- Four a year of a dummy electronics unit for the open bay of a satellite display. It has no contents.
- Flight unit: about 330 × 240 × 275 mm, with connectors on its front; shown at 1:5.
- Mounts on an upright aluminium sheet, 1.9 mm thick, with two 6.3 mm holes 28 mm apart on a level line. The datum is midway between them, on the sheet's face. It is glued there.
- Neighbours from the datum: a pipe's face 36.5 mm to the left, another 48.5 mm to the right, the floor 59 mm below, a clear cover 163 mm in front.
- Visitors see the front and sides through the cover. The back is hidden.
- Indoors; it carries only its own weight.

At four a year a mould makes no sense, and connectors and pegs should come in one piece with the case. Powder-printed PA12 does that without supports; paint hides its grain.

At scale the box is 66 wide, 48 high and 55 mm deep. That leaves 3.5 mm to the nearer pipe. I make it a shell with 2.5 mm walls, open toward the sheet. The hidden side costs nothing to leave out, and the loose powder falls out there.

The front has a 1 mm chamfer and two rows of three raised connectors, 2 mm high, which catch the light.

With no back wall, the locating pegs need something to stand on. Two 9 mm posts run back from the front wall and end in 6 mm pegs, 28 mm apart and 2.5 mm long. They set the box level while the glue on its rim and posts cures.

CAD program (CadQuery, mm):

```python
"""Control box, drawn lying on its back: the origin is the brief's datum, z points from the sheet to the front, and y is up once it is mounted."""

import cadquery as cq

PEG_L = 2.5
SHELL = 2.5  # wall of printed pieces
CONTROL_BOX = (66, 48, 55)
BOX_PEG_X, BOX_PEG_D = 14, 6
UP = (True, True, False)


def equipment_box(width, height, depth, pegged):
    """An empty dummy case that is open toward its wall, with a chamfered front and two rows of connectors."""
    case = (
        cq.Workplane("XY")
        .box(width, height, depth - 2, centered=UP)
        .faces(">Z")
        .edges()
        .chamfer(1)
    )
    case = case.cut(
        cq.Workplane("XY").box(width - 2 * SHELL, height - 2 * SHELL, depth - 2 - SHELL, centered=UP)
    )
    connectors = (
        cq.Workplane("XY", origin=(0, 0, depth - 2))
        .rarray(width / 3.5, height / 2.6, 3, 2)
        .rect(width / 5, height / 6)
        .extrude(2)
    )
    case = case.union(connectors)
    if pegged:
        places = [(-BOX_PEG_X, 0), (BOX_PEG_X, 0)]
        posts = cq.Workplane("XY").pushPoints(places).circle(BOX_PEG_D / 2 + 1.5).extrude(depth - 3)
        pegs = cq.Workplane("XY").pushPoints(places).circle(BOX_PEG_D / 2).extrude(-PEG_L)
        case = case.union(posts).union(pegs)
    return case


def make_control_box():
    return equipment_box(*CONTROL_BOX, True)


result = make_control_box()
```
